In a robot's chassis the two driven wheels ride up and down on four upright guides. This part joins the guides' upper ends. The datum is the middle between them.

The guides, 12 mm thick, stand at x ±140, y ±40. Each ends in a spigot 8.7 mm across and 5 long, with an M6 thread inside. They must be free to shift by 0.3 mm until the wheel carriers have lined them up, and then be clamped.

A coil spring, 19 mm outside and 15 inside, surrounds each guide and pushes up with as much as 118 N. A rubber buffer at x ±140, y 0 strikes from below with up to 500 N.

On top sits the motor driver, 0.43 kg, with M4 screws at x ±70, y ±30. The motor leads come up at x ±103 and need an opening of 30 x 50 each. Indoor use; 1,500 a year.

Guides and springs all end at one height, so a flat plate does the job: S355, 6 mm thick, 308 x 106, laser-cut and zinc plated. No tool is needed for 1,500 a year.

The thickness comes from the spigots. They are 5 mm long, so a washer on a 6 mm plate clamps the plate against the guide's shoulder and not the spigot's end. Reamed 9 mm seats leave the 0.3 mm of float.

The springs press right beside the guides, so they hardly bend the plate. The buffers do, midway between guides 80 mm apart. Beside the lead opening 33 mm of width remains: 500 × 80/4 = 10,000 N mm over 33 × 6²/6 = 198 mm³ gives 51 MPa, far below yield.

Two openings of 36 x 60 pass the leads. The driver's M4 threads are cut straight into the plate, 1.5 diameters deep, which saves four nuts.

The model, in FreeCAD:

```python
"""Bridge. Ties the four guides together, seats the springs and carries the wheel driver."""

import FreeCAD as App
import Part
from FreeCAD import Vector

BASE_T = 6
GUIDE_X = 140
GUIDE_Y = 40
GUIDE_SEAT = 9
DRIVER_PITCH = (140, 60)
SIDES = (-1, 1)


def grid(w, h, at=(0, 0)):
    return [(at[0] + i * w / 2, at[1] + j * h / 2) for i in SIDES for j in SIDES]


GUIDES = grid(2 * GUIDE_X, 2 * GUIDE_Y)


def holes(*groups):
    """Cylinders for round holes, from (diameter, places)."""
    return [
        Part.makeCylinder(d / 2, BASE_T, Vector(x, y, 0))
        for d, places in groups
        for x, y in places
    ]


def rounded_plate(w, h, r, x=0):
    """A plate of the base's thickness with rounded corners, centred on (x, 0)."""
    plate = Part.makeBox(w, h, BASE_T, Vector(x - w / 2, -h / 2, 0))
    corners = [e for e in plate.Edges if abs(e.CenterOfMass.z - BASE_T / 2) < 0.01]
    return plate.makeFillet(r, corners)


BRIDGE_TAPPED = {4: grid(*DRIVER_PITCH)}

bridge = rounded_plate(2 * GUIDE_X + 28, 2 * GUIDE_Y + 26, 10)
windows = [rounded_plate(36, 60, 10, s * 103) for s in SIDES]  # the wheel leads come up here
bridge = bridge.cut(windows + holes((GUIDE_SEAT, GUIDES), *BRIDGE_TAPPED.items()))

result = bridge
Part.show(result)
```
